- Where a solar lead enters its plug, this part grips the cable, so that a pull never reaches the crimped contact. It also shuts the rubber cable seal into the plug housing.
- Cable: 5.7 mm jacket over a 2.6 mm core. The part is threaded on before the contact is crimped.
- Datum: the housing's rear end face, with a 10.2 mm bore. The seal ends 1.4 mm inside it.
- A nut screws over the housing, M14 × 1.5, and must pass over this part; its thread is 12.4 mm across the crests.
- With the nut tight, its inner cone narrows from 12 mm across at 2.7 mm behind the datum to 6.9 mm at 7.1 mm, at 30° to the axis. This cone supplies the gripping force.
- The grip must last 30 years outdoors, from −40 to 85 °C, without cutting through to the core.
- Two per module: 2,000,000 a year.

The nut pushes along the cable, and the grip has to act inward. A ring of six claws turns one into the other: their backs slope at 30° like the nut's cone, which closes them as it advances.

The claws are 5.7 mm long and open to 5.4 mm across when free. The cone closes them by 0.4 mm to 5.0 mm, so each bites (5.7 − 5.0)/2 = 0.35 mm into insulation that is 1.55 mm thick. That holds the cable and stays clear of the core. The slits start 1 mm wide and lose only π × 0.4/6 = 0.2 mm each, so the claws never jam against one another.

A flange, 12 mm across and 1.5 mm thick, covers the edge of the 10.2 mm bore and keeps the seal in. It still passes the nut's thread.

PA6 bends without cracking, and the V0 grade suits a live plug. The inside widens toward the flange and the slits widen toward the tips, so the injection mould needs no slides.

The model, in build123d:

```python
"""Pinch ring. Shuts the seal in. Its claws are drawn free: the nut's cone closes them by a further 0.4, into the jacket.

z = 0 lies 24 mm inside the housing from its rear end face, which is at z = -24; the claws point toward -z.
"""

from math import radians, tan
from build123d import *

DRAFT = 1
NUT_AT = 14
THREAD_L = 10
PINCH_D, PINCH_T, PINCH_BORE, CLAWS, CLAW_SLIT = 12, 1.5, 7.4, 6, 1
CLAW_L = 5.7
CLAW_D = 9.8
CLAW_TIP_D = 7.2
CLAW_GRIP = 5.4
CONE = 30
LEAN = 0.1  # step of draft and play in small mouldings


def turned(profile):
    """A solid of revolution from (diameter, z) points."""
    with BuildPart() as part:
        with BuildSketch(Plane.XZ):
            Polygon(*[(d / 2, z) for d, z in profile], align=None)
        revolve(axis=Axis.Z)
    return part.part


PINCH_AT = -NUT_AT - THREAD_L
CLAW_ROOT, CLAW_TIP = PINCH_AT - PINCH_T, PINCH_AT - PINCH_T - CLAW_L


def on_cone(d, close=0):
    """The point at this diameter on the claws' backs, or on the nut's cone that closes them."""
    return d, CLAW_TIP + (d + close - CLAW_TIP_D) / 2 / tan(radians(CONE))


PINCH_INSIDE = [(PINCH_BORE, PINCH_AT), (PINCH_BORE - 4 * LEAN, CLAW_TIP + 2), (CLAW_GRIP, CLAW_TIP + 0.6), (CLAW_GRIP, CLAW_TIP)]

sleeve = turned([(CLAW_TIP_D, CLAW_TIP), on_cone(CLAW_D - 6 * LEAN), (CLAW_D, CLAW_ROOT), (PINCH_D - LEAN, CLAW_ROOT),
                 (PINCH_D, PINCH_AT), *PINCH_INSIDE])
with BuildPart() as part:
    add(sleeve)
    for turn in range(0, 180, 360 // CLAWS):
        with BuildSketch(Plane.XY.offset(CLAW_ROOT)):
            Rectangle(PINCH_D, CLAW_SLIT, rotation=turn)
        extrude(amount=-CLAW_L, taper=-DRAFT, mode=Mode.SUBTRACT)

result = part.part
```
